The front half of the round housing at the foot of a restaurant robot. It covers wheels and electronics and carries loudspeakers and range sensors. Heights are from the floor, angles from straight ahead.

- Body 500 mm across at its foot, 30 mm up; top face at 214.6 mm.
- A flat lid of 232 mm radius presses foam tape on that top face, at 225 to 231 mm radius. The shell must slide out forward under it, with the robot assembled.
- The rear half meets it at the middle plane.
- Four steel tabs with M3 threads, at ±7 and ±60 degrees, 59 mm up; their outer faces are at 245.7 mm radius.
- Two speaker collars, 79.2 mm across, pass through at ±37 degrees, 152 mm up.
- Three pairs of 12 mm sensors, one 10 mm above and one 10 mm below 152 mm, at 0 and ±60 degrees.
- A bumper switch's lead enters at 72 degrees, on the robot's left, 45 mm up.
- The bumper lies flat on the foot, with 8 mm holes over the tabs' screws, and passes on kicks of 300 N.
- 100 a year.

A half drum this size, at 100 a year, suits vacuum forming better than an injection mould. I form both halves as one drum in ABS, with a 10 mm strip between them for the cutter, and trim and cut them with a router. The drum has about 2.4 times the area of the sheet it is drawn from, so 8 mm sheet draws down to about 3.3 mm. A half formed alone would have a back wall to draw as well, and come out at about 2.4 mm.

The wall leans in by 1 degree so that it leaves the tool, and turns into the top with a 12 mm radius that also helps the sheet to draw. The top is a flange that runs in to 221 mm radius. It gives the lid's tape a full seat, stiffens the edge, and slides out under the lid. The edge stops 0.6 mm short of the middle plane, so the halves never clash.

At the tabs the wall leaves 0.45 mm of room. The M3 holes are countersunk, so the bumper lies flat round them, and its own holes keep the screws in reach. The speaker openings are 80 mm, the sensor holes 12.5 mm, and a 10 mm hole passes the switch's lead.

The part in CadQuery (millimetres):

```python
"""Front shell."""

import math
import cadquery as cq

BODY_R = 250
DRUM_FOOT, LID_TOP = 30, 218
DRUM_DRAFT, DRUM_SHOULDER = 1, 12
DRUM_WALL = 3.3  # what an 8 mm sheet draws down to
SHELL_OPENING = 221
SEAM_GAP = 1.2
LID_T = 2
SEAL_T = 2
SEAL_SQUEEZE = 0.6
DRUM_TOP = LID_TOP - LID_T - SEAL_T + SEAL_SQUEEZE
RIBBON_Z = 45
RIBBON_ARC = 170
RIBBON_LEAD = 10
RIBBON_END = RIBBON_ARC / 2 - 13  # where its lead leaves it, in degrees from its middle
PORT_Z = 152  # height of speakers and sonars
SPEAKER_ANGLES, SONAR_ANGLES = (-37, 37), (-60, 0, 60)  # from the front
SPEAKER_HOLE = 80
SONAR_D, SONAR_PITCH = 12, 20
TAB_SCREW_Z = 59
TAB_ANGLES = (-7, 7, 60, 120, 173, 187, 240, 300)
CLEAR = {2.5: 2.9, 3: 3.4, 4: 4.5, 5: 5.5, 6: 6.6}
SUNK_HEAD = {3: 6.72, 4: 8.96, 5: 11.2}


def sin(degrees):
    return math.sin(math.radians(degrees))


def cos(degrees):
    return math.cos(math.radians(degrees))


def tan(degrees):
    return math.tan(math.radians(degrees))


def drum_r(z):
    return BODY_R - (z - DRUM_FOOT) * tan(DRUM_DRAFT)


def on_drum(angle, z):
    """The plane that touches the drum at this angle from the front: its z points out, its y up."""
    r = drum_r(z)
    return cq.Workplane(
        cq.Plane(
            origin=(r * sin(angle), -r * cos(angle), z),
            xDir=(cos(angle), sin(angle), 0),
            normal=(sin(angle), -cos(angle), tan(DRUM_DRAFT)),
        )
    )


FRONT_TABS = [angle for angle in TAB_ANGLES if cos(angle) > 0]

# Centre of the shoulder's bend, shared by the outside and the inside of the wall
BEND_Z = DRUM_TOP - DRUM_SHOULDER
BEND_X = drum_r(BEND_Z) - DRUM_SHOULDER / cos(DRUM_DRAFT)


def on_bend(radius, angle):
    return (BEND_X + radius * cos(angle), BEND_Z + radius * sin(angle))


BEND_MIDDLE = (90 + DRUM_DRAFT) / 2
INNER_BEND = DRUM_SHOULDER - DRUM_WALL

# Half the drum, with a flange under the lid
shell = (
    cq.Workplane("XZ")
    .moveTo(SHELL_OPENING, DRUM_TOP)
    .lineTo(BEND_X, DRUM_TOP)
    .threePointArc(on_bend(DRUM_SHOULDER, BEND_MIDDLE), on_bend(DRUM_SHOULDER, DRUM_DRAFT))
    .lineTo(BODY_R, DRUM_FOOT)
    .lineTo(BODY_R - DRUM_WALL * cos(DRUM_DRAFT), DRUM_FOOT - DRUM_WALL * sin(DRUM_DRAFT))
    .lineTo(*on_bend(INNER_BEND, DRUM_DRAFT))
    .threePointArc(on_bend(INNER_BEND, BEND_MIDDLE), (BEND_X, DRUM_TOP - DRUM_WALL))
    .lineTo(SHELL_OPENING, DRUM_TOP - DRUM_WALL)
    .close()
    .revolve(360, (0, 0), (0, 1))
    .cut(
        cq.Workplane("XY")
        .box(3 * BODY_R, 2 * BODY_R, 2 * BODY_R, centered=(True, False, True))
        .translate((0, -SEAM_GAP / 2, 0))
    )
)

for angle in FRONT_TABS:
    shell = shell.copyWorkplane(on_drum(angle, TAB_SCREW_Z)).cskHole(CLEAR[3], SUNK_HEAD[3], 90, depth=6)

for angle in SPEAKER_ANGLES:
    shell = shell.cut(on_drum(angle, PORT_Z).circle(SPEAKER_HOLE / 2).extrude(10, both=True))

for angle in SONAR_ANGLES:
    shell = shell.cut(
        on_drum(angle, PORT_Z)
        .pushPoints([(0, -SONAR_PITCH / 2), (0, SONAR_PITCH / 2)])
        .circle(SONAR_D / 2 + 0.25)
        .extrude(10, both=True)
    )

shell = shell.copyWorkplane(on_drum(RIBBON_END, RIBBON_Z)).hole(RIBBON_LEAD, 6)

result = shell
```
